The body of a tethered multirotor is a regular hexagonal box. This part joins one wall to the floor or to the roof, along the inside edge.

- Inner wall faces are 188 mm from the centre and 124 mm high. They meet 108.5 mm from each wall's middle, at 120°.
- Floor screws: M3 at 0, ±50 and ±90 mm from the wall's middle, 9 mm in from the wall. The roof uses 0 and ±90, and at two of the walls ±50 as well. Both sheets are 1.21 mm thick.
- Wall screws: M3 at ±25 and ±75 mm, 9 mm from floor or roof.
- Corner and brace screws: M4 at ±96 mm, at the same height, each loaded with up to 450 N along the wall.
- All screws go in from outside, with no access behind.
- One part should serve all twelve edges: 300 a year.

Two sheets meet at a right angle, so stock angle already has the shape. I take 15 × 15 × 3 mm in 6061-T6, sawn, drilled and tapped in a jig, then anodised.

The 3 mm wall gives an M3 screw six turns of thread, so the M3 holes are tapped directly. An M4 would get only about four turns in aluminium, and it carries the brace load. Those two holes are 5.4 mm instead and take steel clinch nuts, which have no more turns but a harder thread. Their centres are 6 mm from the rail's free edge, and M4 clinch nuts call for about 6.9 mm: left free, the edge can bulge and loosen their grip. The screws' height is given, so I have a steel stop back that edge in the press while the nuts go in.

The rail is 214 mm long at its heel, with both ends mitred at 30°. Neighbouring rails then meet in the 120° corner with about 2.7 mm between their faces, which takes up sawing error.

The hole pattern is symmetrical about the middle. The same rail therefore works at the floor and turned over at the roof, where two of its holes stay empty at four of the walls.

CAD program (FreeCAD, mm):

```python
"""Frame rail."""

import math
import FreeCAD as App
import Part
from FreeCAD import Vector

ANGLE, ANGLE_WALL, ANGLE_LINE = 15, 3, 9  # aluminium angle, and its line of screws from the heel
CLINCH_HOLE = {3: 4.2, 4: 5.4}  # for clinch nuts, pressed in with the rail's free edge backed by a steel stop
WALL_SCREWS = (-75, -25, 25, 75)
POST_SCREW = 96
FLOOR_SCREWS = (-90, -50, 0, 50, 90)
RAIL_L, RAIL_MITRE = 214, 30
UP = Vector(0, 0, 1)
NORTH = Vector(0, 1, 0)


def outline(points):
    """A polygon."""
    return Part.Face(Part.makePolygon(points + points[:1]))


def angle_section(x):
    return outline([Vector(x, y, z) for y, z in [(0, 0), (ANGLE, 0), (ANGLE, ANGLE_WALL), (ANGLE_WALL, ANGLE_WALL),
                                                 (ANGLE_WALL, ANGLE), (0, ANGLE)]])


# at, along, d
FRAME_RAIL_HOLES = [*[(Vector(x, ANGLE_LINE, 0), UP, 3) for x in FLOOR_SCREWS],
                    *[(Vector(x, 0, ANGLE_LINE), NORTH, 3) for x in WALL_SCREWS],
                    *[(Vector(x, 0, ANGLE_LINE), NORTH, CLINCH_HOLE[4]) for x in (-POST_SCREW, POST_SCREW)]]

rail = angle_section(-RAIL_L / 2).extrude(Vector(RAIL_L, 0, 0))

# mitres
short = RAIL_L / 2 - ANGLE * math.tan(math.radians(RAIL_MITRE))
plan = outline([Vector(-RAIL_L / 2, 0, 0), Vector(RAIL_L / 2, 0, 0), Vector(short, ANGLE, 0), Vector(-short, ANGLE, 0)])
rail = rail.common(plan.extrude(UP * ANGLE))

rail = rail.cut([Part.makeCylinder(d / 2, ANGLE_WALL, at, along) for at, along, d in FRAME_RAIL_HOLES])

result = rail.removeSplitter()
Part.show(result)
```
